Each sealing bar in our pouch sealer runs at up to 250 °C and is screwed to a metal holder that should stay cool. Design the piece that goes between them.

The holder's seat is 200 mm long and 40 wide; the bar's back is 240 long and 25 wide, and both are flush at the rear. Three M5 screws pass from holder to bar, at the middle and 75 mm to either side. Two 4 mm dowels pass at 55 mm to either side. All five lie 18.5 mm behind the bar's front face. The bar grows from its middle screw, by 0.29 mm at the outer ones.

The pressing force, up to 1.2 kN, enters along a line only 2.5 mm behind the bar's front face. The heater gives 457 W and must have the bar at 220 °C within ten minutes. The piece works in vacuum and may be splashed with electrolyte. Two per machine, 240 a year.

Heat and steady pressure together narrow the choice of material. PTFE would creep at 250 °C; polyimide stays stiff there and can be sawn and drilled like any laminate.

The piece is a plain strip, 200 × 25 mm, covering the whole overlap of bar and holder. At 10 mm thick, and with about 0.3 W/m K, it passes 0.3 × 0.005 × 200 / 0.010 = 30 W, some 7% of the heater's power.

The force sits near the front edge. Even if only the front 7.5 mm carried it, the peak would be 2 × 1,200 / (7.5 × 200) = 1.6 MPa, which is very little. Both faces are milled parallel, so that the bar seats flat.

The middle screw hole is 5.5 mm. The outer two are 6.5, so the growing bar can carry its screws along. The dowels pass through 4.5 mm holes, because they line up bar and holder and not this strip.

CAD program (build123d, mm):

```python
"""Insulator. y = 0 is the line of the pressing force, 2.5 mm behind the bar's front face; y runs to the rear."""

from build123d import *

X, Y, Z = Vector(1, 0, 0), Vector(0, 1, 0), Vector(0, 0, 1)
HIGH = (Align.CENTER, Align.CENTER, Align.MAX)
BOTH = (-1, 1)
CLEAR = {3: 3.4, 4: 4.5, 5: 5.5, 6: 6.6, 8: 9}  # ISO 273, medium
BAR_W = 25
LAND_W = 5
BAR_REAR = BAR_W - LAND_W / 2
BAR_SCREWS = [(k * 75, 16) for k in (-1, 0, 1)]
INSULATOR_T = 10
GROWTH_HOLE = 6.5
HOLDER_L = 200
DOWEL = (4, 16)
BAR_DOWELS = [(s * 55, 16) for s in BOTH]


def at(point, axis=Z, x=None):
    """A place whose own z lies along axis."""
    return Location(Plane(origin=point, x_dir=x or (Y if abs(Vector(axis).X) > 0.9 else X), z_dir=axis))


def level(points, z, axis=Z, x=None):
    """Places at the points (x, y), all at one height."""
    return [at((u, v, z), axis, x) for u, v in points]


def slab(w, h, z0, z1, centre=(0, 0), mode=Mode.ADD):
    with Locations((*centre, (z0 + z1) / 2)):
        Box(w, h, abs(z1 - z0), mode=mode)


def drilled(places, d, depth):
    with Locations(*places):
        Cylinder(d / 2, depth, align=HIGH, mode=Mode.SUBTRACT)


def bar_hole(x):
    """The middle screw places a bar along its length; the outer holes leave it room to grow."""
    return CLEAR[5] if x == 0 else GROWTH_HOLE


with BuildPart() as strip:
    slab(HOLDER_L, BAR_W, 0, INSULATOR_T, (0, BAR_REAR - BAR_W / 2))
    for x, y in BAR_SCREWS:
        drilled([at((x, y, INSULATOR_T))], bar_hole(x), INSULATOR_T)
    drilled(level(BAR_DOWELS, INSULATOR_T), CLEAR[DOWEL[0]], INSULATOR_T)

result = strip.part
```
